- Three-jaw gripper's housing. Depths run back from its front face; the rear face is at 57.
- Three jaws at 120°, one pointing up, slide radially: neck 9.99 wide, foot 17.6 wide from 5.7 to 14.2 deep, root radius 0.5. Play under 0.1 mm; up to 345 N on a guide edge.
- A cam slides 7.15 mm forward: 19.94 mm stem, three arms 9.6 wide to radius 19, rear faces at 21.5. Stop it 0.6 mm further back.
- Bearing 28 x 12, front at 40; thrust 850 N. Its clamp ring, 46 across, takes M3 at (±19, 0), (0, ±19).
- Front plate 34.8 x 2, flush, three M3 at radius 13 between the jaws.
- Rear plate: M4 at ±26.5 across, ±14 up; M3 heads reach 3 in at ±15.5.
- Bracket 32 mm below the axis: M6 through or M8 x 14, 30 apart at depth 30; 5H9 dowels at 45.
- Under 450 g. 3,000 a year.

The mass limit and the sliding jaws point to 6061-T6, hard anodised: light, and hard on the guide faces. It's turned from bar, then milled. The block is 64 mm square, since the axis sits 32 mm above the bracket. Its corners lie on a 78.5 mm circle, so it comes out of 80 mm bar; a sharp square would need over 90 mm.

The T-slots are 10.08 mm wide at the neck and 8.58 mm high at the foot, which leaves under 0.1 mm of nominal play before coating. The lips are chamfered 0.8 mm underneath to clear the jaw's root radius.

Under each slot a pocket gives the cam's arm room, and its floor at 22.1 mm is the rear stop. A 20 mm bore guides the stem. The bearing sits in a 28 mm seat against a shoulder that touches only its outer ring. Between the stem's bore and each through bolt hole, 1.6 mm of wall remains. A recess 51 mm across and 8 mm deep at the rear takes the clamp ring and the screw heads.

The model, in build123d:

```python
"""Body. z = 0 is the front face and depths run toward -z; +y points up, away from the bracket."""

from math import cos, radians, sin, tan
from build123d import *

OVERTRAVEL = 0.6  # of the cam, for homing: 0.5 of a jaw at each end
JAW_ANGLES = (0, 120, 240)
EDGE = 0.4  # broken edges and lead-ins
PITCH = {2: 0.4, 3: 0.5, 4: 0.7, 5: 0.8, 8: 1.25, 12: 1}  # ISO threads: coarse, and M12 fine
DRILL_POINT = 140
FINGER_FACE_W = 10
FOOT_TOP = -5.7
FOOT_SOLE = -14.2
BLOCK, CORNER_D, BODY_L = 64, 78.5, 57
NOSE_D, NOSE_L, FACE_D, BEVEL = 63, 15.7, 56, 30
BEVEL_L = (NOSE_D - FACE_D) / 2 * tan(radians(BEVEL))
CONE_END = NOSE_L + (CORNER_D - NOSE_D) / 2 * tan(radians(BEVEL))
GUIDE_PLAY = 0.08  # 0.055 once anodised; the jaw keeps its standard width, so the slot has the play
SLOT_W, TEE_W = FINGER_FACE_W + GUIDE_PLAY, 18
TEE_TOP, TEE_FLOOR = FOOT_TOP + GUIDE_PLAY / 2, FOOT_SOLE - GUIDE_PLAY / 2
LIP_CHAMFER = 0.8  # clears the jaw's root radius and the steps where its ground faces end
RECESS_D = 35.4
BORE_D = 20  # guides the cam's stem
ARM_POCKET_R = 19  # room for the cam's arms
HEAD_ROOM_D, HEAD_ROOM_DEPTH = 51, 8  # for the clamp ring and the M3 heads on the rear plate
MOUNT_PITCH, MOUNT_Z = 30, -30  # M6 bolts pass; M8 bolts enter from the underside
MOUNT_THREAD, MOUNT_DEPTH, MOUNT_D = 8, 14, 6.8
PIN_D, PIN_DEPTH, PIN_SLOT_L, PIN_Z = 5, 4, 7, -45  # 5H9 hole and slot for ISO 2338 dowels
END_PLATE_T = 2
END_SCREW_R = 13
END_TAP_DEPTH = 4.8
END_SCREWS = [(-END_SCREW_R * sin(radians(a + 60)), END_SCREW_R * cos(radians(a + 60))) for a in JAW_ANGLES]
CAM_HEAD_END = -21.5
ARM_POCKET_FLOOR = CAM_HEAD_END - OVERTRAVEL  # the cam's rear stop
BEARING_D = 28
BEARING_FRONT = -40
LAND_D, LAND_RELIEF = 24.5, 1  # body and clamp ring bear on the outer ring only
RING_SCREWS = [(19 * x, 19 * y) for x, y in ((1, 0), (0, 1), (-1, 0), (0, -1))]
RING_TAP_DEPTH = 6.5
PLATE_SCREWS = [(sx * 26.5, sy * 14) for sx in (1, -1) for sy in (1, -1)]
PLATE_TAP_DEPTH = 8.5
DOWN = (Align.CENTER, Align.CENTER, Align.MAX)


def turned(*profile):
    """A solid of revolution about z from (radius, z) corners."""
    with BuildPart() as solid:
        with BuildSketch(Plane.XZ):
            Polygon(*profile, align=None)
        revolve(axis=Axis.Z)
    return solid.part


def point_length(d):
    return d / 2 / tan(radians(DRILL_POINT / 2))


def drill_depth(thread, depth):
    """Depth of the tap drill at full diameter: a pitch and a half past the thread, and a little more."""
    return round(depth + 1.5 * PITCH[thread] + 0.1, 1)


def tapped_hole(thread, depth):
    """A blind tapped hole from z = 0 down, with its chamfer and the drill's point."""
    r, core, deep = thread / 2, (thread - PITCH[thread]) / 2, drill_depth(thread, depth)
    return turned((0, 0), (r + 0.2, 0), (r, -0.2), (r, -depth), (core, -depth), (core, -deep),
                  (0, -deep - point_length(2 * core)))


end_hole, ring_hole, plate_hole = tapped_hole(3, END_TAP_DEPTH), tapped_hole(3, RING_TAP_DEPTH), tapped_hole(4, PLATE_TAP_DEPTH)
rear, seat, relief = -BODY_L, -BODY_L + HEAD_ROOM_DEPTH, BEARING_FRONT + LAND_RELIEF
lip, reach = SLOT_W / 2, NOSE_D / 2 + 1
with BuildPart() as body:
    with BuildSketch(Plane.XZ):  # nose, block, bearing seat and bore
        Polygon((RECESS_D / 2, 0), (FACE_D / 2, 0), (NOSE_D / 2, -BEVEL_L), (NOSE_D / 2, -NOSE_L),
                (CORNER_D / 2, -CONE_END), (CORNER_D / 2, rear), (HEAD_ROOM_D / 2, rear), (HEAD_ROOM_D / 2, seat),
                (BEARING_D / 2 + EDGE, seat), (BEARING_D / 2, seat + EDGE), (BEARING_D / 2, BEARING_FRONT),
                (LAND_D / 2, BEARING_FRONT), (LAND_D / 2, relief), (BORE_D / 2 + EDGE, relief), (BORE_D / 2, relief + EDGE),
                (BORE_D / 2, -END_PLATE_T - EDGE), (BORE_D / 2 + EDGE, -END_PLATE_T), (RECESS_D / 2, -END_PLATE_T), align=None)
    revolve(axis=Axis.Z)
    Box(BLOCK, BLOCK, BODY_L, align=DOWN, mode=Mode.INTERSECT)
    for angle in JAW_ANGLES:  # T-slots, and under them the pockets for the cam's arms
        with BuildSketch(Plane.XZ.rotated((0, 0, angle))):
            half = [(lip, 1), (lip, TEE_TOP + LIP_CHAMFER), (lip + LIP_CHAMFER, TEE_TOP), (TEE_W / 2, TEE_TOP),
                    (TEE_W / 2, TEE_FLOOR)]
            Polygon(*half, *[(-x, z) for x, z in reversed(half)], align=None)
        extrude(amount=reach, dir=(-sin(radians(angle)), cos(radians(angle)), 0), mode=Mode.SUBTRACT)
        with BuildSketch(Plane.XY.offset(ARM_POCKET_FLOOR).rotated((0, 0, angle))):
            SlotCenterPoint((0, ARM_POCKET_R / 2), (0, ARM_POCKET_R), SLOT_W)
        extrude(amount=TEE_FLOOR - ARM_POCKET_FLOOR, mode=Mode.SUBTRACT)
    with Locations(*[(x, y, -END_PLATE_T) for x, y in END_SCREWS]):
        add(end_hole, mode=Mode.SUBTRACT)
    with Locations(*[Location((x, y, rear), (180, 0, 0)) for x, y in PLATE_SCREWS]):
        add(plate_hole, mode=Mode.SUBTRACT)
    with Locations(*[Location((x, y, seat), (180, 0, 0)) for x, y in RING_SCREWS]):
        add(ring_hole, mode=Mode.SUBTRACT)
    underside = Plane.XZ.offset(BLOCK / 2)
    with Locations(underside):  # mounting holes and dowel hole
        with Locations((MOUNT_PITCH / 2, MOUNT_Z), (-MOUNT_PITCH / 2, MOUNT_Z)):
            CounterBoreHole(MOUNT_D / 2, MOUNT_THREAD / 2, MOUNT_DEPTH, BLOCK)
            CounterSinkHole(MOUNT_D / 2, MOUNT_THREAD / 2 + 0.2, MOUNT_DEPTH, 90)
        with Locations((MOUNT_PITCH / 2, PIN_Z)):
            Hole(PIN_D / 2, PIN_DEPTH)
    with BuildSketch(underside):  # dowel slot
        with Locations((-MOUNT_PITCH / 2, PIN_Z)):
            SlotOverall(PIN_SLOT_L, PIN_D)
    extrude(amount=-PIN_DEPTH, mode=Mode.SUBTRACT)

result = body.part
```
